Design the sliding bolt that keeps a model aircraft's hatch shut and is drawn back by a fingertip. It runs in a plastic channel 4.4 mm wide at the floor and 7.4 mm deep; x = 0 is the housing's front, aft positive, and z = 0 the channel's floor. The channel's back wall is at x = 39.7. A spring of 4 mm outside diameter and 19 mm free length pushes from there. A 1.5 mm lid covers the channel, with a slot from x = 20 to 29, 4.4 mm wide. The hatch's catch has its aft face at x = -7.5 and a 20° ramp, measured from the vertical, that comes down on the bolt. Ahead of x = 0 the hatch leaves 4.5 mm above the floor. The bolt must clear the catch when drawn back, and hold about 5 N of lift. We make 6,000 a year.

Acetal slides on plastic without grease, and one small injection mould forms the whole bolt. It is 4 mm wide, which leaves 0.2 mm a side at the floor.

The nose reaches to x = -10, so it overlaps the catch by 2.5 mm. The knob is 4 mm long in the 9 mm slot, which gives 5 mm of travel: enough to clear the catch with 2.5 mm over. The ends of the slot are the stops.

The nose is 4 mm high to pass under the hatch. Its top is cut at the catch's own 20°, so the two ramps meet flat and the hatch pushes the bolt back. Behind x = 1 the body rises to 7.2 mm and is guided by the lid. It ends at x = 25, leaving the spring 14.7 mm, so it is preloaded by 4.3 mm.

The knob stands 4 mm above the lid, with rounded corners. A slot through the body leaves 1.7 mm walls above and below, so the section does not sink there. The nose and the knob stay solid, 4 mm thick, and may sink a little: the mould is cut about 2% over size for acetal's shrinkage, and a sink mark is a hollow beyond that, which only adds to the play.

CAD program (CadQuery, mm):

```python
"""Latch bolt."""

import math
import cadquery as cq

CATCH_RAMP, CATCH_LAND = 20, 0.6  # from the vertical, on catch and bolt
LATCH_H = 8.7
LATCH_WALL = 1.3
LID_T = 1.5
BOLT_W = 4
BOLT_NOSE = 10
BOLT_NOSE_H = 4
BOLT_L = 25
SLIDE_PLAY = 0.2
KNOB_X, KNOB_L, KNOB_H = 20, 4, 4
SIDE = "XZ"  # sketches in X and Z; a negative amount goes to the right

high = LATCH_H - LATCH_WALL - SLIDE_PLAY
knob = high + SLIDE_PLAY + LID_T + KNOB_H
ramp = (BOLT_NOSE_H - CATCH_LAND) * math.tan(math.radians(CATCH_RAMP))

# the hatch's catch pushes it back by its ramp
bolt = (
    cq.Workplane(SIDE)
    .polyline([
        (-BOLT_NOSE, 0), (BOLT_L, 0), (BOLT_L, high), (KNOB_X + KNOB_L, high), (KNOB_X + KNOB_L, knob), (KNOB_X, knob), (KNOB_X, high),
        (1, high), (1, BOLT_NOSE_H), (ramp - BOLT_NOSE, BOLT_NOSE_H), (-BOLT_NOSE, CATCH_LAND),
    ])
    .close()
    .extrude(BOLT_W / 2, both=True)
    .edges("|Y and >Z")
    .fillet(1.5)
)

# cored out
core = (
    cq.Workplane(SIDE)
    .center((BOLT_L + 1) / 2, high / 2)
    .slot2D(BOLT_L - 5, high - 3.4)
    .extrude(BOLT_W, both=True)
)

result = bolt.cut(core)
```
